Under each of an aircraft's two servos the film skin has an opening, 80 mm along the chord and 120 mm across. The film is only 0.1 mm thick, so its edge needs support from inside, and a removable cover has to be screwed on there. From the opening's centre, the four M3 cover screws lie at ±47 mm along the chord and ±67 mm across. Their blind nuts have 4 mm barrels and 10 mm flanges and suit a 3 mm panel. A 2 mm rib crosses the opening 16.6 mm inboard of the centre and may be notched up to 5 mm deep. The skin is flat there, with free space for 76 mm behind the centre. The cover sees 140 Pa of air load. We build 12 a year.

The nuts decide most of this piece. They suit a 3 mm panel, so I laser-cut the frame from 3 mm plywood, which also bonds well to film and to the rib.

The rim is 14 mm wide all round the 80 x 120 mm opening. With the screws on its middle line, a 10 mm nut flange keeps 2 mm of wood on each side. The outside comes to 108 x 148 mm, and its rear edge is 54 mm behind the centre, inside the free space.

The nut holes are 4.1 mm, a close fit on the barrels. The opening's corners have a 4 mm radius, so a crack has no sharp corner to start from. The rib, notched 3 mm, drops over the front and rear rims and ties the frame to the structure.

CAD program (CadQuery, mm):

```python
"""Servo frame."""

import cadquery as cq

SIDES = (1, -1)  # either side of the opening's centre, along the chord and across
GLUE = 0.1  # play on the diameter of a blind nut's barrel
WINDOW_R = 4
BAY_SIZE = (80, 120)
BAY_RIM = 14
BLIND_NUT_D = 4
SILL_T = 3
BAY_SCREWS = [(i * (BAY_SIZE[0] + BAY_RIM) / 2, j * (BAY_SIZE[1] + BAY_RIM) / 2) for i in SIDES for j in SIDES]

window = cq.Workplane("XY").box(*BAY_SIZE, SILL_T).edges("|Z").fillet(WINDOW_R)
screw_holes = cq.Workplane("XY").pushPoints(BAY_SCREWS).circle((BLIND_NUT_D + GLUE) / 2).extrude(SILL_T, both=True)

result = (
    cq.Workplane("XY")
    .box(*[size + 2 * BAY_RIM for size in BAY_SIZE], SILL_T)
    .edges("|Z")
    .fillet(5)
    .cut(window)
    .cut(screw_holes)
)
```
